Carry a motor starter beside a vacuum pump: a 1.3 kg plastic box, 120 mm wide and 240 mm high. Coordinates are from the middle of its back (across, up), in mm.

The box is held by M5 screws from inside, at (±38, ±105), and has an M5 earth stud at (35, -85). Two cable glands stick out behind it: 29 across corners at (0, -95), and 17 at (-38, -80).

Below, the base offers a flat rail face, flush with the box's back, from -270 up to -195, with M8 bolts at (±13, -232.5). Neighbouring steelwork limits the width there to between -53 and +29, up to -155. Higher up, a tank lug, its face 6 mm farther back, has an M6 thread at (-46, 148); being welded, it may be a millimetre out.

The motor shakes the base at 23.7 Hz, and people press a stop button on top of the box. Make 600 a year, painted like the base, and let it earth the box to the base.

Box and rail share one plane, and the lug's face lies 6 mm behind it, so a flat plate between them does the work: 6 mm mild steel, cut by laser, without bends.

A 50 mm wide stem fits between the neighbours and takes the two M8 bolts. Above it, the plate widens to the box's 120 x 240 mm and backs it fully.

Held at the foot alone, plate and box, about 3 kg, would sway at roughly 27 Hz by estimate, too near the motor's 23.7 Hz. A 28 mm wide ear therefore reaches up to the tank lug and ties the top. Its 7.5 mm hole gives the M6 bolt 0.75 mm each way, and the foot's 9 mm holes give 0.5 mm more, which together cover the lug's millimetre.

The four box screws and the earth stud have M5 threads in the plate, 6 mm long, so no nuts are needed behind it. The earth runs from the stud through the plate's foot to the rail, and paint in the stud's thread, or on either face of the 50 x 60 mm where foot and rail meet, would break it. The thread is therefore plugged while the plate is painted, and the foot's face towards the rail is masked for 62 mm up from its end, 2 mm past the rail's top, so that no edge of paint holds the joint open. The base's designer is asked to mask the rail's face to match: 54 mm wide, centred on the two bolts, and 62 mm down from its top edge. Once the foot is bolted on, touch-up paint covers the bare margins and seals the joint's edges against rust. Windows of 40 and 24 mm clear the glands and leave room to turn them. About 9 mm of steel remains between the windows.

The model, in FreeCAD:

```python
"""Starter plate. Its rear face lies at z = 0, and the box's back at z = 6."""

import math

import FreeCAD as App
import Part
from FreeCAD import Vector

CLEAR = {4: 4.5, 5: 5.5, 6: 6.6, 8: 9, 10: 11}
BASE_H = 75
STARTER_Y, STARTER_Z = 215, 270
STARTER_W = 120
STARTER_H = 240
STARTER_CORNER = 6
STARTER_SCREW = (38, 105)
STARTER_ENTRY = (0, -95)
STARTER_EARTH = (35, -85)
STARTER_PLATE_T, STARTER_PLATE_Z, STARTER_STEM, STARTER_BOLT, STARTER_WINDOW = 6, 15, 50, 13, 40
LEAD_ENTRY = (-38, -80)
LEAD_WINDOW = 24
EAR_W, EAR_Z, EAR_LUG_W = 28, 418, 20  # an ear ties the plate's top to the tank
EAR_Y = STARTER_Y - (STARTER_W - EAR_W) / 2
BACK_HOLE = 7.5  # wide, for the welded tank lug's tolerance


def corners(u, v):
    return [(i * u, j * v) for i in (-1, 1) for j in (-1, 1)]


def outline(points):
    """A closed outline; the third number rounds that corner."""
    arcs = []
    for i, (u, v, r) in enumerate(points):
        corner = Vector(u, v, 0)
        before = (Vector(*points[i - 1][:2], 0) - corner).normalize()
        after = (Vector(*points[(i + 1) % len(points)][:2], 0) - corner).normalize()
        half_angle = before.getAngle(after) / 2
        setback = r / math.tan(half_angle)
        middle = (before + after).normalize() * (r / math.sin(half_angle) - r)
        arcs.append(Part.Arc(corner + before * setback, corner + middle, corner + after * setback).toShape())
    edges = []
    for i, arc in enumerate(arcs):
        following = arcs[(i + 1) % len(arcs)]
        edges += [arc, Part.makeLine(arc.Vertexes[-1].Point, following.Vertexes[0].Point)]
    return Part.Face(Part.Wire(edges))


def drill(shape, places, d, depth):
    """Holes up from the XY plane."""
    return shape.cut([Part.makeCylinder(d / 2, depth, Vector(u, v, 0)) for u, v in places])


RAIL_STARTER = [(STARTER_Y + s * STARTER_BOLT, BASE_H / 2) for s in (-1, 1)]
STARTER_SCREWS = corners(*STARTER_SCREW)
STARTER_TAPS = [*STARTER_SCREWS, STARTER_EARTH]

side, top, ear = STARTER_W / 2, STARTER_H / 2, EAR_Z + EAR_LUG_W / 2 - STARTER_Z
half = [(STARTER_STEM / 2, STARTER_PLATE_Z - STARTER_Z, STARTER_CORNER), (STARTER_STEM / 2, -top, 15), (side, -top, STARTER_CORNER)]
head = [(u, v, STARTER_CORNER) for u, v in ((side, top), (EAR_W - side, top), (EAR_W - side, ear), (-side, ear))]

plate = outline(half + head + [(-u, v, r) for u, v, r in reversed(half)]).extrude(Vector(0, 0, STARTER_PLATE_T))
plate = drill(plate, [(y - STARTER_Y, z - STARTER_Z) for y, z in RAIL_STARTER], CLEAR[8], STARTER_PLATE_T)
plate = drill(plate, [(EAR_Y - STARTER_Y, EAR_Z - STARTER_Z)], BACK_HOLE, STARTER_PLATE_T)
plate = drill(plate, [STARTER_ENTRY], STARTER_WINDOW, STARTER_PLATE_T)  # the motor cable's gland stands in it
plate = drill(plate, [LEAD_ENTRY], LEAD_WINDOW, STARTER_PLATE_T)
# For the earth, the stud's thread stays free of paint, and so does the foot's upper face (z = 6), for 62 from its end.
plate = drill(plate, STARTER_TAPS, 5, STARTER_PLATE_T)

result = plate
Part.show(result)
```
